Design the side blade of a caster fork. Two blades hang from a bent steel crown and hold the wheel's axle between them; the casters carry the front of an indoor towing robot.

Take the swivel axis and the crown's top face as datum. The crown's legs are 4.76 mm thick mild steel and end 34 mm below the top face. There they reach from 28 mm ahead of the swivel axis to 46 mm behind it. The M8 axle lies 50 mm behind the axis and 135 mm below the top face. The wheel is 200 mm across and 50 mm wide, and the legs' inner faces are 66 mm apart.

One caster takes 900 N upward over floor gaps, and 200 N sideways, shared by both blades. Twelve blades a year.

Each blade carries on where a crown leg stops, so it has the leg's thickness and outline at the seam, and can be butt-welded flush. That makes it a flat laser-cut piece of 4.76 mm S235, with no bend.

Sideways load decides. 100 N per blade at the axle, 101 mm below the seam, gives 10 Nm; across 74 × 4.76 mm that is 36 MPa. Beside the window's upper end, 85 mm above the axle, 54 mm of width is left, and the stress is 42 MPa. The upward load works in the blade's own plane and adds little.

From the seam the outline sweeps back and narrows to a rounded foot about the axle, which has an 8.2 mm hole for the M8 bolt. A three-cornered window with rounded corners takes out about 37 g and leaves a leg at least 20 mm wide on each side. The blade is flat and has no handed features, so the same piece serves both sides of the wheel.

CAD program (build123d, mm):

```python
"""Fork blade."""

from math import radians, sin, tan
from build123d import *

T5 = 4.76
CASTER_D = 200
TRAIL = 50
FORK_TOP = 235
X, Y, Z = Vector(1, 0, 0), Vector(0, 1, 0), Vector(0, 0, 1)
ADD = Mode.ADD
CUT = Mode.SUBTRACT


def outline(*corners):
    """A face through corners (u, v), or (u, v, radius) where one is rounded."""
    points, turns = [Vector(c[0], c[1]) for c in corners], []
    for k, corner in enumerate(corners):
        p, r = points[k], corner[2] if len(corner) > 2 else 0
        a, b = (points[k - 1] - p).normalized(), (points[(k + 1) % len(points)] - p).normalized()
        half = radians(a.get_angle(b)) / 2
        turns.append((p + a * (r / tan(half)), p + (a + b).normalized() * (r / sin(half) - r), p + b * (r / tan(half))) if r else (p, None, p))
    edges = []
    for (start, middle, end), following in zip(turns, turns[1:] + turns[:1]):
        if middle is not None:
            edges.append(Edge.make_three_point_arc(start, middle, end))
        if (following[0] - end).length > 1e-6:
            edges.append(Edge.make_line(end, following[0]))
    return Face(Wire(edges))


def rect(u0, u1, v0, v1, r=0):
    return outline((u0, v0, r), (u1, v0, r), (u1, v1, r), (u0, v1, r))


def disc(d, u=0, v=0):
    return Face(Wire.make_circle(d / 2, Plane((u, v, 0))))


def prism(face, axis, start, end, mode=ADD):
    """Extrudes a sketch along X (drawn in y, z), Y (drawn in x, z) or Z (drawn in x, y)."""
    plane = Plane.YZ.offset(start) if axis == X else Plane.XZ.offset(-start) if axis == Y else Plane.XY.offset(start)
    return extrude([plane * f for f in (face if isinstance(face, list) else [face])], abs(end - start), dir=axis * (1 if end > start else -1), mode=mode)


def holes(spots, d, axis, start, end):
    prism([disc(d, *spot) for spot in spots], axis, start, end, CUT)


FORK_DROP = FORK_TOP - CASTER_D / 2
FORK_SEAM = 34  # the blades are butt-welded to the crown


def fork_side():
    """Seen along the axle, from the top of the crown."""
    return outline((-28, 1), (-28, -40, 20), (TRAIL - 12, -FORK_DROP - 16, 14), (TRAIL + 20, -FORK_DROP - 16, 14), (TRAIL + 12, -50, 30), (42, -30, 20), (42, 1))


with BuildPart() as p:
    prism(fork_side(), Z, 0, T5)
    prism(rect(-40, 90, -FORK_SEAM, 2), Z, 0, T5, CUT)
    prism(outline((-2, -44, 7), (30, -44, 7), (42, -118, 6)), Z, 0, T5, CUT)
    holes([(TRAIL, -FORK_DROP)], 8.2, Z, 0, T5)

result = p.part
```
